Two actuators raise a mower's cutting deck, one on each side, and this part makes them move as one. It joins four lever plates, each 6 mm thick, centred 255.5 and 313.5 mm either side of the machine's middle. It meets them at their upper eyes, which are 34 mm across and lie 120 mm from the levers' pivot axis.

The worst case is a fault: one actuator locks while the other pulls at its 1,500 N peak and the deck's weight helps it. Up to 140 N m about the pivot axis then crosses from one side to the other. The part may bend in that case but mustn't give way. It lives outdoors, and 400 are needed a year.

What crosses the machine is mainly twist, and a round tube carries twist with the least steel. S235 tube, sawn square to length, welds straight into the lever plates and needs no other work.

I choose 20 mm outside with a 3 mm wall. In a 34 mm eye that leaves about 7 mm of lever all round. The torsion modulus is 1,194 mm³, so 140 N m carried wholly as twist gives 117 MPa, under the 136 MPa at which S235 yields in shear. In fact the tube also bends, because it lies 120 mm off the pivot axis. The steel beside the inner levers may therefore yield a little in the fault case, but the tube doesn't collapse, which is what the brief allows.

The length is 639 mm. Each end stands 3 mm proud of the outer lever, which gives the weld a corner to sit in.

CAD program (FreeCAD, mm):

```python
"""Lift tube."""

import FreeCAD as App
import Part
from FreeCAD import Vector

LEVER_T = 6
FRAME_X = 306
BUSH_FLANGE = 2
END_PLAY = 0.5
SHIM_T = 2
CROSS_D = 20
CROSS_WALL = 3
OUTER_X = FRAME_X + BUSH_FLANGE + SHIM_T + END_PLAY + LEVER_T / 2
CROSS_L = 2 * OUTER_X + LEVER_T + 6

start = Vector(-CROSS_L / 2, 0, 0)
axis = Vector(1, 0, 0)
outer = Part.makeCylinder(CROSS_D / 2, CROSS_L, start, axis)
bore = Part.makeCylinder(CROSS_D / 2 - CROSS_WALL, CROSS_L, start, axis)
tube = outer.cut(bore)

result = tube
Part.show(result)
```
